The last joint of a robot arm ends in a flange with 16 radial teeth, one of them a wider key, a 64.4 mm recess and a clamp on 72 mm cones; this part hangs from it and carries a force-sensing disc. With depths from that seam, the disc's hub seats at 26.5 mm: a 10 mm pilot, six M4 screws on a 22 mm circle and three 4 mm dowels on a 32 mm circle. Its rim, 75 mm across, lies 1 mm lower than the hub's seat and must stay free, and its gauge leads come up 16 mm from the axis. A circuit board 57.6 mm across, with live copper on its underside, lies at 18 mm on four M3 screws on a 50 mm circle. An M8 x 0.5 socket enters from the side at 12 mm, and a foam ring seals the gap to the tool flange, which starts at 38.5 mm. When a brake slips, loads reach 55 N m of bending or 95 N m of torque; 1,500 a year, IP54.

Two round rooms lie back to back with a web between them: board above, sensing disc below. That is lathe work from both ends, in 6061-T6, with holes and pockets milled and the whole anodised.

- The web is 4 mm thick. The dowels are unevenly spaced, so they share the torque about their common centre, 5.3 mm off the axis, and the one farthest from it takes most: 95 × 0.0192 / (0.0107² + 0.0192² + 0.0141²) = 2.7 kN. This presses on 4 × 3.6 mm of web, less the dowel's chamfer, with 186 MPa, two thirds of what the alloy yields at. The dowels stand at 0, 120 and 300°, so the disc fits one way only.
- The lower room is 76 mm wide, 0.5 mm clear of the disc's rim all round.
- The board's ledge is milled 1 mm lower except for four lands at the screws. Between them, live copper stays clear of the metal. The heads of the hub's screws end 0.5 mm under the board, so its pins stand 2 mm to the side of them.
- The side wall is 14 mm thick at the socket's seat, enough for its thread, and has a 12 mm flat for the seat.
- A step 1.5 mm deep in the lower edge holds the foam ring.

CAD program (CadQuery, mm):

```python
"""Sensor body. z = 0 is the seam, at the clamp's middle, and depths below it are negative. Of the joint sizes, only the outside radius and the coupling are used here."""

import math
import cadquery as cq

LEAD_IN = 0.5
DOWEL_D = 4
DOWEL_FIT = 0.02
PITCH = {2: 0.4, 3: 0.5, 4: 0.7, 5: 0.8, 6: 1}
CLEARANCE = {2: 2.4, 3: 3.4, 4: 4.5, 5: 5.5}
FLANK = math.tan(math.radians(30))  # coupling teeth and clamp vee
POCKET_FACE = 0.5
SPIGOT_TOP = 2
KEY_EXTRA = 0.5  # the key tooth's pocket is this much deeper
KEY_PLAY = 0.6  # a side: the key tooth only sets the angle; its flanks stay 0.3 clear, and the equal teeth bear


class SMALL:
    """One joint size. A module's z runs from the output to the cap, its side port points along x, and both axes cross at the origin."""

    # skin
    r = 45
    # coupling
    clamp = 3.8  # half its width
    vee_r, vee_tip, neck_r = 36, 1.8, 33.5
    pilot_r, mouth_r = 32.2, 29.5
    neck_root = 0.8  # radius where a neck meets its shoulder
    teeth, pocket = 16, 1.3
    shoulder = clamp + 0.9
    vee_root = vee_tip + (vee_r - neck_r) * FLANK


SENSOR_END = -38
SENSOR_LEDGE, SENSOR_WELL_R, SENSOR_WELL, SENSOR_WEB, SENSOR_ROOM_R = -18, 21, -22.5, -26.5, 38
SENSOR_SEAL_R = 42
SENSOR_SEAL_DEPTH = 1.5
FLEXURE_PILOT_R = 5
HUB_BOLT_R = 11
HUB_DOWEL_R = 16
HUB_DOWELS = (0, 120, 300)
GAUGE_HOLE_X, GAUGE_HOLE = -16, 7
TOOL_BOARD_BOLT_R = 25
LEDGE_RELIEF, LEDGE_RELIEF_WIDTH, LEDGE_LAND = 1, 16, 3  # the tool board rests only on four lands at its screws, so that its vias and tracks clear the metal
SOCKET_Z, SOCKET_SEAT, SOCKET_FLAT = -12, 43.5, 12


def polar(r, angle):
    return (r * math.cos(math.radians(angle)), r * math.sin(math.radians(angle)))


def around(r, count, start=0):
    return [polar(r, start + 360 * k / count) for k in range(count)]


def tap_drill_depth(m, depth):
    return depth + 3 * PITCH[m]


def blind_thread(m, depth):
    """What tap and tap drill take out below z = 0."""
    core, deep = (m - PITCH[m]) / 2, tap_drill_depth(m, depth)
    return (
        cq.Workplane("XZ")
        .polyline([(0, 0), (m / 2, 0), (m / 2, -depth), (core, -depth), (core, -deep), (0, -deep - core / math.tan(math.radians(70)))])
        .close()
        .revolve(360, (0, 0, 0), (0, 1, 0))
    )


def pocket_floor(s, k):
    return POCKET_FACE - s.pocket - KEY_EXTRA * (k == 0)


def wedge(s, k):
    """Radial wedge with 30 degree flanks: one pocket of the flange."""
    floor, play, top = pocket_floor(s, k), KEY_PLAY * (k == 0), SPIGOT_TOP + 0.05
    half = play + (top - floor) / FLANK
    bottom = [(-play, floor), (play, floor)] if play else [(0, floor)]
    return (
        cq.Workplane("YZ", origin=(s.mouth_r - 2, 0, 0))
        .polyline([*bottom, (half, top), (-half, top)])
        .close()
        .extrude(s.vee_r - s.mouth_r + 3)
        .rotate((0, 0, 0), (0, 0, 1), 360 * k / s.teeth)
    )


def hub_dowels():
    return [polar(HUB_DOWEL_R, a) for a in HUB_DOWELS]


def sensor_body_blank():
    s, seal = SMALL, SENSOR_END + SENSOR_SEAL_DEPTH
    spigot = s.pilot_r - 0.05
    return (
        cq.Workplane("XZ")
        # from the mouth over the spigot and the face to the foot of the shoulder
        .moveTo(s.mouth_r, SPIGOT_TOP - 0.3)
        .lineTo(s.mouth_r + 0.3, SPIGOT_TOP)
        .lineTo(spigot - LEAD_IN, SPIGOT_TOP)
        .lineTo(spigot, SPIGOT_TOP - LEAD_IN)
        .lineTo(spigot, POCKET_FACE)
        .lineTo(s.vee_r, POCKET_FACE)
        .lineTo(s.vee_r, -s.vee_tip)
        .lineTo(s.neck_r, -s.vee_root)
        .lineTo(s.neck_r, -s.shoulder + s.neck_root)
        .tangentArcPoint((s.neck_root, -s.neck_root))
        # outside and seal
        .lineTo(s.r, -s.shoulder)
        .lineTo(s.r, SENSOR_END + 0.3)
        .lineTo(s.r - 0.3, SENSOR_END)
        .lineTo(SENSOR_SEAL_R, SENSOR_END)
        .lineTo(SENSOR_SEAL_R, seal)
        .lineTo(SENSOR_ROOM_R, seal)
        # web, well and ledge
        .lineTo(SENSOR_ROOM_R, SENSOR_WEB)
        .lineTo(FLEXURE_PILOT_R + LEAD_IN, SENSOR_WEB)
        .lineTo(FLEXURE_PILOT_R, SENSOR_WEB + LEAD_IN)
        .lineTo(FLEXURE_PILOT_R, SENSOR_WELL)
        .lineTo(SENSOR_WELL_R, SENSOR_WELL)
        .lineTo(SENSOR_WELL_R, SENSOR_LEDGE)
        .lineTo(s.mouth_r, SENSOR_LEDGE)
        .close()
        .revolve(360, (0, 0, 0), (0, 1, 0))
    )


LEDGE_RELIEF_START = math.degrees(math.asin((LEDGE_LAND + LEDGE_RELIEF_WIDTH) / 2 / SENSOR_WELL_R))


def ledge_relief(a):
    """Curved slot between the lands at a and a + 90 degrees."""
    start, end = a + LEDGE_RELIEF_START, a + 90 - LEDGE_RELIEF_START
    inner, outer = SENSOR_WELL_R - LEDGE_RELIEF_WIDTH / 2, SENSOR_WELL_R + LEDGE_RELIEF_WIDTH / 2
    return (
        cq.Workplane("XY", origin=(0, 0, SENSOR_LEDGE))
        .moveTo(*polar(outer, start))
        .threePointArc(polar(outer, a + 45), polar(outer, end))
        .tangentArcPoint(polar(inner, end), relative=False)
        .threePointArc(polar(inner, a + 45), polar(inner, start))
        .tangentArcPoint(polar(outer, start), relative=False)
        .close()
        .extrude(-LEDGE_RELIEF)
    )


part = sensor_body_blank()
for k in range(SMALL.teeth):
    part = part.cut(wedge(SMALL, k))
for a in range(45, 360, 90):
    part = part.cut(ledge_relief(a))

part = (
    part.copyWorkplane(cq.Workplane("XY"))
    .pushPoints(around(HUB_BOLT_R, 6, 30))
    .hole(CLEARANCE[4])
    .pushPoints(hub_dowels())
    .hole(DOWEL_D + DOWEL_FIT)
    .pushPoints([(GAUGE_HOLE_X, 0)])
    .hole(GAUGE_HOLE)
)

thread = blind_thread(3, 5.4)
for x, y in around(TOOL_BOARD_BOLT_R, 4, 45):
    part = part.cut(thread.translate((x, y, SENSOR_LEDGE)))

socket_plane = cq.Workplane("YZ", origin=(SOCKET_SEAT, 0, SOCKET_Z))
part = part.cut(socket_plane.rect(SMALL.r, SOCKET_FLAT).extrude(5))
part = part.cut(
    cq.Workplane("YZ", origin=(SOCKET_SEAT, 0, SOCKET_Z)).circle(8 / 2).extrude(-17)  # M8 x 0.5 of an IEC 61076-2-104 socket
)

result = part
```
